Hirers bolt their grippers to this part, the last one of a six-axis robot arm. It has to offer them the ISO 9409-1-40-4-M6 face: Ø50 pilot, Ø25 bore, four M6 and a 6 mm dowel hole on Ø40.

Measure from the front face of the bearing's inner ring, z toward the tool; the tool's face is at z 11.9. The ring has a Ø30 bore, is 10 mm wide, and has to be clamped from the front. Its front face ends at Ø41.6; the outer ring's, level with it, begins at Ø42.6. From behind, a washer fills 3 mm of the bore. Six M3 screws on Ø19 come through it and end at z 1.2, and two 3 mm dowels on Ø23, opposite each other and each midway between two screws, tie washer and flange together. A seal for Ø50 runs from z 2.4 to 6.4, within a fixed cover that ends at 6.4.

Behind the ring there is grease, in front coolant. Payload 6 kg, peak torque 32 N m; 400 a year.

Grease on one side and a customer's screws on the other mean that no hole may go right through. The M6 threads are 7 mm deep and blind, and the 25 mm bore stops after 6 mm, which leaves solid metal ahead of the M3 threads from behind.

The rear spigot is 30 mm across and 6.8 mm long. With the washer's 3 mm it leaves 0.2 mm open inside the 10 mm ring, so the screws clamp the ring. A collar, 37 mm across and 0.8 mm high, bears on it and holds the wider part off the bearing's outer ring.

The 50 mm cylinder does two jobs: its rear part is the seal's track, and the front 5.5 mm stand free as the tool's pilot.

It is turned from C45 in two chuckings, drilled on the mill and blackened. Before drilling, the seal's track is induction-hardened to at least 45 HRC, about 1 mm deep; before blackening, it is plunge-ground to Ra 0.2 to 0.8 µm. The lip would wear a groove in soft steel, and turning marks would carry grease or coolant past it. The two 3 mm dowel holes are reamed together with the washer's.

The part in OpenSCAD (millimetres):

```openscad
// Tool flange. z = 0 is the rear end of the spigot, 6.8 behind the front face of the bearing's inner ring; z points toward the tool.

$fn = 96;

PITCH = [[3, 0.5], [6, 1]];  // by thread diameter
NIP = 0.2;  // stays open beside a crossed roller bearing's ring, so that the screws clamp the ring itself
DIAGONALS = [45, 135, 225, 315];
DOWEL = 8;  // ISO 8734: length at diameter 3
SW_OUT_PCD = 19;
BEARING_BORE = 30;
OUTPUT_DOWEL_PCD = 23;

// ISO 9409-1-40-4-M6; the pilot stands 5.5 clear of the cover
TOOL_PCD = 40;
SPIGOT = [BEARING_BORE, 7 - NIP];  // d, length
SHOULDER = [37, 0.8];
FLANGE = [50, 11.1];
PILOT = [25, 6];  // d, depth
EDGE = 0.4;  // lead-in chamfer on each edge that stands proud

shoulder_z = SPIGOT[1];
flange_z = shoulder_z + SHOULDER[1];
top_z = flange_z + FLANGE[1];


module half_section() {
    spigot_r = SPIGOT[0] / 2;
    shoulder_r = SHOULDER[0] / 2;
    flange_r = FLANGE[0] / 2;
    pilot_r = PILOT[0] / 2;
    polygon([
        [0, 0],
        [spigot_r - EDGE, 0],
        [spigot_r, EDGE],
        [spigot_r, shoulder_z],
        [shoulder_r - EDGE, shoulder_z],
        [shoulder_r, shoulder_z + EDGE],
        [shoulder_r, flange_z],
        [flange_r - EDGE, flange_z],
        [flange_r, flange_z + EDGE],
        [flange_r, top_z - EDGE],
        [flange_r - EDGE, top_z],
        [pilot_r + EDGE, top_z],
        [pilot_r, top_z - EDGE],
        [pilot_r, top_z - PILOT[1]],
        [0, top_z - PILOT[1]]
    ]);
}

// What one blind hole takes away, with its mouth on z = 0.
// deep: how deep the drill's full diameter goes
module hole(d, depth, drill, deep) {
    r = drill / 2;
    rotate_extrude()
        polygon([
            [0, 0.5],
            [0, -deep - 0.364 * r],
            [r, -deep],
            [r, -depth],
            [d / 2, -depth],
            [d / 2, 0.5]
        ]);
}

module tapped_hole(d, depth) {
    pitch = lookup(d, PITCH);
    hole(d, depth, d - pitch, depth + 2 * pitch);
}

module reamed_hole(d, depth) {
    hole(d, depth, d - 0.2, depth + 1.5);
}

// Children on a bolt circle
module bolt_circle(pcd, angles, z = 0) {
    for (a = angles)
        rotate(a) translate([pcd / 2, 0, z]) children();
}


difference() {
    rotate_extrude() half_section();

    // flexspline threads
    bolt_circle(SW_OUT_PCD, [0:60:300])
        mirror([0, 0, 1]) tapped_hole(3, 9);

    // washer dowel holes
    bolt_circle(OUTPUT_DOWEL_PCD, [90, 270])
        mirror([0, 0, 1]) reamed_hole(3, DOWEL / 2 + 0.5);

    // tool threads: blind, as the grease lies behind
    bolt_circle(TOOL_PCD, DIAGONALS, top_z)
        tapped_hole(6, 7);

    // dowel hole
    bolt_circle(TOOL_PCD, [0], top_z)
        reamed_hole(6, 7);
}
```
